- Seals a waterproof loudspeaker against the inside of a robot's rear panel, so that rain entering the sound slots stays outside (IP54).
- Datum: the panel's inner face, on the speaker's axis.
- The speaker's front rim is a flat ring, 44 mm inside and 50 mm outside. Its screws pull it onto fixed bosses, which leave the rim 1 mm from the panel.
- The sound slots lie within 21 mm of the axis. The cone must stay free to move.
- The panel is a painted print, not perfectly flat.
- 20 a year.

The bosses fix the gap at 1 mm, so the seal must be soft enough to fill it without bending the panel. I take closed-cell foam, 1.5 mm thick: it is squeezed by a third, which also takes up an uneven print.

The ring covers the rim exactly, 44 mm inside and 50 mm outside. Any narrower, it would waste sealing width; any further in, it would reach over the moving cone. The 3 mm web is thin to handle, so the foam has an adhesive face and is stuck to the panel before the speaker goes on.

A laser cuts it from sheet, so 20 a year need no cutting die.

The part in build123d (millimetres):

```python
"""Speaker gasket."""

from build123d import *

GASKET_T = 1.5
SPEAKER_D, SPEAKER_CONE = 50, 44


def outline(points, radius=0):
    """A polygon with rounded corners."""
    turn = sum(a[0] * b[1] - b[0] * a[1] for a, b in zip(points, points[1:] + points[:1]))
    with BuildSketch() as sketch:
        Polygon(*(points if turn > 0 else points[::-1]), align=None)
        if radius:
            fillet(sketch.vertices(), radius)
    return sketch.sketch


def turned(profile):
    """A round solid about z from its half section: (diameter, z) corners."""
    with BuildPart() as body:
        revolve(Plane.XZ * outline([(d / 2, z) for d, z in profile]), Axis.Z)
    return body.part


bore = SPEAKER_CONE
outside = SPEAKER_D
z0 = 0
z1 = GASKET_T

result = turned([(bore, z0), (outside, z0), (outside, z1), (bore, z1)])
```
